- Part of a clamped stack of lens cells in a microscope objective; it holds one cemented pair of lenses.
- All depths run rearward from the front face, where the next cell presses.
- Brass barrel bore, after plating: 18.99 mm.
- The cell behind touches at 5.5 mm; it is 18.6 mm outside and 14.65 mm inside.
- Front lens: 15.6 mm across, with a flat rear rim at 4.66 mm. Its front apex is at 0.08 mm.
- Rear lens: 13.7 mm across, reaching back to 7.8 mm.
- The air gaps on both sides must hold within 0.005 mm, and the pair must be centred within a few microns. Later the cell behind is shifted sideways to cancel coma, and a spacer farther forward is chosen to cancel spherical aberration; nothing corrects what else these errors cause.
- Clamping load only, 5 to 40 °C.
- 600 a year.

Microns on centring and gaps decide how this ring is finished. It is turned from brass, like the barrel, so both expand alike. Then both end faces are lapped to suit the measured lenses. The outside is lapped to the measured bore of its own barrel, with 0.002 to 0.008 mm of play, and the two stay together as a set.

The shape is a plain ring with one ledge. The pair goes in from the front, and the larger lens rests by its flat rim at 4.66 mm. The ledge opening is 14.4 mm, so the 13.7 mm rear lens passes through with 0.35 mm all round, and the ledge is 0.6 mm wide. A 15.65 mm bore leaves room for cement while the glass is centred.

The wall is 1.67 mm, stiff enough to lap. The ring is blackened last.

CAD program (FreeCAD, mm):

```python
"""Doublet cell. Its origin is on the rear face and z runs forward, so the front face, from which the brief counts depths, is at z = 5.5.

Names that end in _Z are heights above the rear face of the whole objective.
"""

import math
import FreeCAD as App
import Part
from FreeCAD import Vector

EDGE = 0.2  # edge break; it clears the corner radius that the lathe leaves in the mating piece
LEAD = 0.3  # lead-in of fine threads and close fits
NICKEL = 0.005  # on the inner barrel, which is drawn before plating
SHOULDER_Z = 4.9
TIP_Z = SHOULDER_Z + 44.74
LENS_SUNK = 0.02  # the front doublet, not this pair, is cemented on a gauge, so far under the objective's tip that a slide meets metal
FACES = [
    (0, 2.1, 0.25), (-2.33, 2.1, 5.64), (-4.32, 8.64, 0.12),  # front doublet, S-BSL7 and S-LAH58
    (-169, 13.4, 2.34), (-15.76, 14.2, 0.12),  # meniscus, S-NBH56
    (10.53, 16.4, 3.51), (26.2, 15.4, 1.96),  # meniscus, S-FPL51
    (0, 16.2, 1), (0, 16.2, 0.26),  # phase plate in the pupil, B270
    (81, 15.6, 0.7), (7.99, 13.7, 7.05), (-11.02, 13.7, 0.12),  # doublet, S-NBH56 and S-FPL51
    (16.36, 14.6, 0.6), (7.44, 11.5, 6.4), (-7.14, 11.5, 0.6), (-32.6, 11.5, 0.12),  # triplet, N-KZFS4, S-FPL53 and N-KZFS2
    (5.62, 9.8, 3.64), (0, 9.8, 2.65), (3.33, 5.1, 2.74),  # doublet, S-FPM2 and S-NBH56
    (-4.9, 5.1, 0.6), (86.5, 8, 1.15),  # biconcave lens, N-KZFS5
    (-8.16, 6.6, 0.6), (28.3, 10.8, 5), (-8.31, 10.8, 0),  # rear doublet, N-KZFS2 and S-NBH56
]
VERTEX_Z = [TIP_Z - LENS_SUNK - sum(face[2] for face in FACES[:k]) for k in range(len(FACES))]
FRONT_FACE = {3: 3, 4: 5, 5: 9, 6: 10, 7: 12, 8: 13, 9: 14, 10: 16, 11: 17, 12: 19, 13: 21, 14: 22}  # of each lens
LENS_D = {n: max(FACES[k][1], FACES[k + 1][1]) for n, k in FRONT_FACE.items()}
CEMENT = 0.05  # on the diameter; each lens is centred on its cell's outside before the cement sets
STACK_D = 19
CELL_PLAY = 0.005
CELL_D = STACK_D - 2 * NICKEL - CELL_PLAY
PHASE_CELL_Z = 34.5
DOUBLET_CELL_Z = 29
DOUBLET_CLEAR_D = 14.4


def section(base, *corners):
    """Half section through corners (diameter, height) or (diameter, height, chamfer), with its origin at height base."""
    points = [Vector(d / 2, 0, z - base) for d, z, *_ in corners]
    outline = []
    for k, (_, _, *size) in enumerate(corners):
        if size:
            for neighbour in (points[k - 1], points[(k + 1) % len(points)]):
                outline.append(points[k] + (neighbour - points[k]).normalize() * size[0])
        else:
            outline.append(points[k])
    return Part.Face(Part.makePolygon(outline + outline[:1]))


def height(face, d=None):
    """Height of a lens face at diameter d, or at its rim."""
    radius, rim, _ = FACES[face]
    return VERTEX_Z[face] - (radius and radius - math.copysign(math.sqrt(radius**2 - (rim if d is None else d) ** 2 / 4), radius))


outer_d = CELL_D
low = DOUBLET_CELL_Z
top = PHASE_CELL_Z
lens_d = LENS_D[5]
seat = height(10)
clear_d = DOUBLET_CLEAR_D

cell = section(
    low, (outer_d, low, LEAD), (outer_d, top, EDGE), (lens_d + CEMENT, top, EDGE), (lens_d + CEMENT, seat),
    (clear_d, seat), (clear_d, low, EDGE)).revolve(Vector(0, 0, 0), Vector(0, 0, 1), 360)

result = cell
Part.show(result)
```
